One a year: the forward pivot of a rolling tow cradle on an underwater body. Another pivot fixes the cradle lengthwise, with 0.5 mm of play either way from the places given here. This one must carry load across its axis only, and must never push or pull along it.

All distances run forward from the inner face of the cradle's end plate, which is 19 mm thick, has a 25 mm hole and turns with the pivot. The tongue on the hull nominally stands from 24.5 to 43.5, but its frame is welded, so allow it 3 mm either way. It holds two bronze bushes bored 25.2, with flanges 2 mm proud of each face.

A cable snatch puts 6.2 kN across the pivot. It rolls 30° each way in sea water, without grease.

To carry across but not along, the pin is a plain journal that slides in its bushes, with nothing on its free end. It is turned from stainless steel 316 to 24.94 mm, which gives 0.26 mm of play for sea water to wet.

Its length covers the frame's tolerance. With the tongue 3 mm forward the outer flange ends at 48.5 mm, so the pin runs to 49, with a 1 mm chamfer to lead it in. With the tongue 3 mm aft there is 0.5 mm between flange and end plate while the cradle stands midway in its play, but the tow pulls it 0.5 mm forward and closes that gap. The two then touch, and will press as the other pivot wears. If the welded frame puts the tongue more than 2 mm aft, face 1 mm off the inner bush's flange, which has no thrust to carry here; that leaves at least 1 mm.

The forward position is also the worst for bending: the tongue's middle is then 18 mm from the plate, and 6.2 kN × 18 / 1,523 mm³ = 73 MPa.

A 33 mm head, 6 thick, sits against the plate's inner face, and the pin is welded there.

CAD program (CadQuery, mm):

```python
"""Fore pin. It floats in its tongue, whatever the welded frame's length."""

import cadquery as cq

PIN_D = 25
PIN_PLAY = 0.06
PIN_HEAD = 6
BUSH_FLANGE = 2
END_PLAY = 0.5
END_T = 19
FORE_FLOAT = 3
TONGUE_T = 19
THRUST_GAP = BUSH_FLANGE + END_PLAY
PIN_R, SIDE_GRIP = (PIN_D - PIN_PLAY) / 2, END_T + TONGUE_T + 2 * THRUST_GAP
HEAD_PROFILE = [(0, -PIN_HEAD), (PIN_D / 2 + 3, -PIN_HEAD), (PIN_D / 2 + 4, 1 - PIN_HEAD), (PIN_D / 2 + 4, 0), (PIN_R, 0)]
FORE_PIN_L = SIDE_GRIP + 2 * FORE_FLOAT
FORE_PIN_PROFILE = [*HEAD_PROFILE, (PIN_R, FORE_PIN_L - 1), (PIN_R - 1, FORE_PIN_L), (0, FORE_PIN_L)]

result = (
    cq.Workplane("XZ")
    .polyline(FORE_PIN_PROFILE)
    .close()
    .revolve(360, (0, 0), (0, 1))
)
```
